- Joins a robotic welding torch's insulating housing rigidly to its wrist flange. Lengths run forward from this part's rear end.
- Flange: bore 40 mm round the first 24 mm, then a front face 46 mm across to seat on. Two M5 set screws press inwards at 9 mm, at 150 and 270 degrees (top 90, anticlockwise from the front).
- Housing, inside: 34.95 mm diameter up to 34.5 mm, 37.95 mm up to 50.5 mm, then a shoulder 41 mm across. Four M3 countersunk screws enter it at 44 mm, at 25, 175, 205 and 355 degrees.
- A key 6 mm wide and 20 mm long, centred at 12 mm on top, passes from housing to flange.
- An air fitting's 7.95 mm stem passes through at 11 mm and 15 degrees.
- Load: 31 N m of bending at the flange's front face.
- The robot carries it, so mass counts. 1,500 a year.

Two concentric fits and a bending load call for a stiff, light sleeve. It is turned from aluminium 6061-T6 tube, with spigot and rear bore cut in one chucking so that they agree, and anodised black.

The spigot is 39.96 mm in the flange's 40 mm bore. Its wall is only 2.5 mm, between that and the 35 mm bore, yet 31 N m over its 2,580 mm³ of section modulus is 12 MPa, far below the alloy's yield. Ahead of the flange the outside grows to 48 mm. This gives the shoulder that seats on the flange, and a 5 mm wall in which the M3 heads can sink.

The bore steps to 38 mm at 34 mm, half a millimetre before the housing's own step, so the housing seats only on the floor at 50.5 mm.

The set screws bear in flat seats 0.6 mm deep, which stop the mount from sliding out. The key's slot is 6.02 mm wide and goes right through the wall. The air hole, at 8.5 mm, clears its stem.

The part in CadQuery (millimetres):

```python
"""Mount."""

import math
import cadquery as cq


def sin(angle):
    return math.sin(math.radians(angle))


def cos(angle):
    return math.cos(math.radians(angle))


def polar(radius, angle):
    return radius * cos(angle), radius * sin(angle)


TOP = 90
BOTTOM = 270
MOUNT_X = 10
HUB_SCREW_X, AIR_X, MOUNT_SCREW_X = 19, 21, 54
BODY_KEY_X = 22
FLANGE_L = 34
PILOT_D = 40
HUB_SCREW_ANGLES = (150, BOTTOM)
AIR_ANGLE = 15
BODY_KEY_W, BODY_KEY_L, BODY_KEY_R, BODY_KEY_PLAY = 6, 20, 15.6, 0.02
BODY_KEYWAY_W = BODY_KEY_W + BODY_KEY_PLAY
MOUNT_D, MOUNT_L, MOUNT_SPIGOT, MOUNT_FLOOR = 48, 52, FLANGE_L - MOUNT_X, 50.5
MOUNT_SPIGOT_D = PILOT_D - 0.04
# diameter, z and, where the corner is broken, its chamfer
MOUNT_OUTSIDE = [(MOUNT_SPIGOT_D, 0, 0.8), (MOUNT_SPIGOT_D, MOUNT_SPIGOT), (47, MOUNT_SPIGOT, 0.3), (MOUNT_D, 28), (MOUNT_D, MOUNT_L, 1.2)]
MOUNT_STEP = 34
MOUNT_BORE = [(35, 0, 0.5), (35, MOUNT_STEP, 0.5), (38, MOUNT_STEP), (38, MOUNT_FLOOR, 0.6), (43, MOUNT_FLOOR), (43, MOUNT_L, 0.3)]
MOUNT_SCREW_ANGLES = (175, 205, 355, 25)
MOUNT_SCREW_HOLE_D, MOUNT_SCREW_HOLE_DEPTH, MOUNT_SCREW_HOLE_SINK = 3.4, 7.5, 7.4
HUB_SCREW_SEAT_D, HUB_SCREW_SEAT_DEPTH = 5.5, 0.6
MOUNT_AIR_HOLE_D, MOUNT_AIR_HOLE_DEPTH = 8.5, 3.5


def half_section(outside, bore):
    """The outline that a round piece is revolved from."""
    corners = outside + bore[::-1]
    points = [cq.Vector(d / 2, z) for d, z, *_ in corners]
    outline = []
    for i, (_, _, *edge) in enumerate(corners):
        point = points[i]
        if edge:
            for neighbour in (points[i - 1], points[(i + 1) % len(points)]):
                outline.append(point + (neighbour - point).normalized() * edge[0])
        else:
            outline.append(point)
    return cq.Workplane("XZ").polyline([(p.x, p.y) for p in outline]).close()


def radial(angle, radius, z):
    """A workplane on a round piece: its z points outward, its x along the piece."""
    return cq.Workplane(cq.Plane((*polar(radius, angle), z), (0, 0, 1), (*polar(1, angle), 0)))


mount = half_section(MOUNT_OUTSIDE, MOUNT_BORE).revolve(360, (0, 0, 0), (0, 1, 0))

mount = mount.cut(
    radial(TOP, BODY_KEY_R, BODY_KEY_X - MOUNT_X)
    .slot2D(BODY_KEY_L + BODY_KEY_PLAY, BODY_KEYWAY_W)
    .extrude(BODY_KEY_W)
)

# the countersinks start a little above the surface
above = 0.1
for a in MOUNT_SCREW_ANGLES:
    mount = mount.copyWorkplane(radial(a, MOUNT_D / 2 + above, MOUNT_SCREW_X - MOUNT_X)).cskHole(
        MOUNT_SCREW_HOLE_D, MOUNT_SCREW_HOLE_SINK + 2 * above, 90, depth=MOUNT_SCREW_HOLE_DEPTH + above
    )

for a in HUB_SCREW_ANGLES:
    mount = mount.copyWorkplane(radial(a, PILOT_D / 2, HUB_SCREW_X - MOUNT_X)).hole(
        HUB_SCREW_SEAT_D, HUB_SCREW_SEAT_DEPTH
    )

mount = mount.copyWorkplane(radial(AIR_ANGLE, PILOT_D / 2, AIR_X - MOUNT_X)).hole(
    MOUNT_AIR_HOLE_D, MOUNT_AIR_HOLE_DEPTH
)

result = mount
```
